In a robot's lifting gear, a loose 25 mm stub shaft runs in a bush in a 12 mm steel wall, and its outer end lies 0.5 mm inside the wall's outer face. This part closes the bore, which is 28 mm and chamfered to 31 mm at the face, so that the stub can't wander out and dust stays off the bush. The only load is the stub's own drift, a few newtons. A drive unit passes 10 mm from the wall's face, and the part must come off whenever the stub is to be pulled. 3,200 a year are wanted.

With hardly any load, the part can be a plain disc, laser-cut from 5 mm S235 and zinc plated. It lies flat on the wall and leaves the stub 0.5 mm of end play.

Three M5 screws on a 44 mm circle hold it. At that radius the countersinks stay outside the bore's chamfer, and a diameter of 62 leaves a rim of about 3 mm outside them.

The heads are countersunk because the drive unit is only 10 mm away. Flush screws leave 5 mm free, while cap heads 5 mm high would touch it. The countersinks are about 3 mm deep, so 2 mm of full-strength plate remains under each head.

The part in CadQuery (millimetres):

```python
"""Shaft lid."""

import math
import cadquery as cq


def sin(angle):
    return math.sin(math.radians(angle))


def cos(angle):
    return math.cos(math.radians(angle))


def circle_of(across, count, start=0):
    """Points evenly spaced on a bolt circle."""
    return [(across / 2 * cos(start + 360 * k / count), across / 2 * sin(start + 360 * k / count)) for k in range(count)]


CLEAR = {3: 3.4, 4: 4.5, 5: 5.5, 6: 6.6, 8: 9, 10: 11}  # ISO 273, medium
SINK = {5: 11.2, 6: 13.44, 8: 17.92}  # countersinks for ISO 10642
LID_D, LID_T, LID_PCD = 62, 5, 44

lid = (
    cq.Workplane("XY")
    .circle(LID_D / 2)
    .extrude(LID_T)
    .faces(">Z")
    .workplane(origin=(0, 0, LID_T))
    .pushPoints(circle_of(LID_PCD, 3, 90))
    .cskHole(CLEAR[5], SINK[5], 90)
)

result = lid
```
